Needed: the piece that joins a landing leg to the belly of a 4.4 kg survey drone, 100 a year. Datum: the outer edge of the belly stack, at its flat underside.

- The stack is 13 mm thick, with a flush vertical edge.
- Screws go up into it 10 mm to each side of the leg's plane: two M3 at 5 mm inboard, and two M4 at 23 mm inboard, which reach the frame tube.
- The leg is a 12 mm tube, bonded in. It leans 15°, with its foot outboard. Its upper end lies 6.5 mm inboard and 4.5 mm below the datum; its axis meets the skid 16 mm outboard and 88.5 mm below.
- A hard landing pushes up with 108 N at the skid, and may also push sideways.
- The battery's flank stands 31 mm inboard.
- Wet sand, salt.

The leg enters at 15° while the screws run vertically. Printing in PA12 powder gives both directions in one piece, and it cannot rust.

The body is 29 mm wide and reaches 21 mm below the stack. It holds a 12.4 mm blind socket, which leaves 0.2 mm all round for epoxy and takes about 17 mm of leg. The leg's end stands against the bottom of the socket, so landing thrust does not rest on the bond alone.

Landing presses the leg against the outboard lip of the socket's mouth, so the body's lower corner stands 8 mm outboard of the edge. At 5 mm the wall there would be only 0.7 mm, and the corner's 2 mm rounding would cut through even that. At 8 mm the rounding leaves 1.4 mm beside the mouth, and more above it.

An 8 mm flange runs inboard to the M4 screws. The skid lies 16 mm outside the edge, so landing tries to pry the inner end down; these screws hold it at a long lever. The flange ends 28.5 mm inboard, clear of the battery.

Outside, a cheek rises 13 mm along the stack's edge with 0.2 mm of gap. It bears there if a sideways landing makes the screws slip.

The part in FreeCAD (millimetres):

```python
"""Leg bracket. x runs outboard and z up from a point on the stack's outer edge, 5 mm above the brief's datum: the stack's underside is at z = -5. Two screws pass the flange into the frame tube."""

import math

import FreeCAD as App
import Part
from FreeCAD import Vector

M3_CLEAR = 3.4
M4_CLEAR = 4.5
PLATE_T = 2
BELLY_Z = 102  # height of the origin above the ground
TAIL_Y = 220
REAR_OUTLINE = [(64, 119, 3), (64, 135, 2), (76, 137, 5), (96, 182, 25), (91, 212, 10), (60, TAIL_Y, 20)]
BELLY_OUTLINE = [(34, -30, 5), (66, -5, 3), (66, 103, 60), *REAR_OUTLINE[3:]]
SPINE_X = 43
LEG_ANGLE = 15
LEG_D = 12
LEG_L = 79
LEG_SEAT = LEG_D + 0.4  # printed, with room for the epoxy
CAP_D = 17
SKID_X = 82
SKID_Z = CAP_D / 2
LEG_FOOT = 8
BRACKET_W, BRACKET_H, BRACKET_CHEEK, SADDLE_H = 29, 26, 4, 6
LEG_SCREW_X, LEG_SCREW_PITCH = 61, 20
BELLY_EDGE = BELLY_OUTLINE[1][0]
BRIDGE_T = 5
FLANGE_T = 8
SIDES = (1, -1)


def rounded(corners):
    """A polygon from (x, z, corner radius)."""
    points = [Vector(x, 0, z) for x, z, r in corners]
    arcs, ends = [], []
    for i, (x, z, r) in enumerate(corners):
        p = points[i]
        if not r:
            arcs.append(None)
            ends.append((p, p))
            continue
        u = (points[i - 1] - p).normalize()
        v = (points[(i + 1) % len(points)] - p).normalize()
        half = u.getAngle(v) / 2
        start = p + u * (r / math.tan(half))
        end = p + v * (r / math.tan(half))
        middle = p + (u + v).normalize() * (r / math.sin(half) - r)
        arcs.append(Part.Arc(start, middle, end).toShape())
        ends.append((start, end))
    edges = []
    for i, arc in enumerate(arcs):
        if arc:
            edges.append(arc)
        edges.append(Part.LineSegment(ends[i][1], ends[(i + 1) % len(ends)][0]).toShape())
    return Part.Face(Part.Wire(edges))


LEG_AXIS = App.Rotation(Vector(0, 1, 0), -LEG_ANGLE)


def leg_screw_holes(x):
    """Places and sizes of a leg's four screw holes, in a piece whose origin lies at x."""
    for at, d in ((LEG_SCREW_X, M3_CLEAR), (SPINE_X, M4_CLEAR)):
        yield [(at - x, j * LEG_SCREW_PITCH / 2) for j in SIDES], d


leg = App.Placement(Vector(SKID_X - BELLY_EDGE, 0, SKID_Z - BELLY_Z), LEG_AXIS)
screw, flange, cheek = SPINE_X - BELLY_EDGE, -BRIDGE_T - FLANGE_T, PLATE_T + SADDLE_H
side = [(screw - 5.5, -BRIDGE_T, 0), (screw - 5.5, flange, 0.8), (screw + 6, flange, 1), (screw + 8, -BRACKET_H, 3), (BRACKET_CHEEK + 4, -BRACKET_H, 2),  # leaves a wall at the socket's mouth
        (BRACKET_CHEEK, cheek, 2), (0.2, cheek, 0), (0.2, -BRIDGE_T, 0)]

profile = rounded(side).translated(Vector(0, -BRACKET_W / 2, 0))
bracket = profile.extrude(Vector(0, BRACKET_W, 0))

socket_end = leg.multVec(Vector(0, 0, LEG_FOOT + LEG_L))
down = LEG_AXIS.multVec(Vector(0, 0, -1))
bracket = bracket.cut(Part.makeCylinder(LEG_SEAT / 2, 2 * BRACKET_H, socket_end, down))

for places, d in leg_screw_holes(BELLY_EDGE):
    for x, y in places:
        bracket = bracket.cut(Part.makeCylinder(d / 2, BRACKET_H + cheek + 2, Vector(x, y, -BRACKET_H - 1)))

result = bracket
Part.show(result)
```
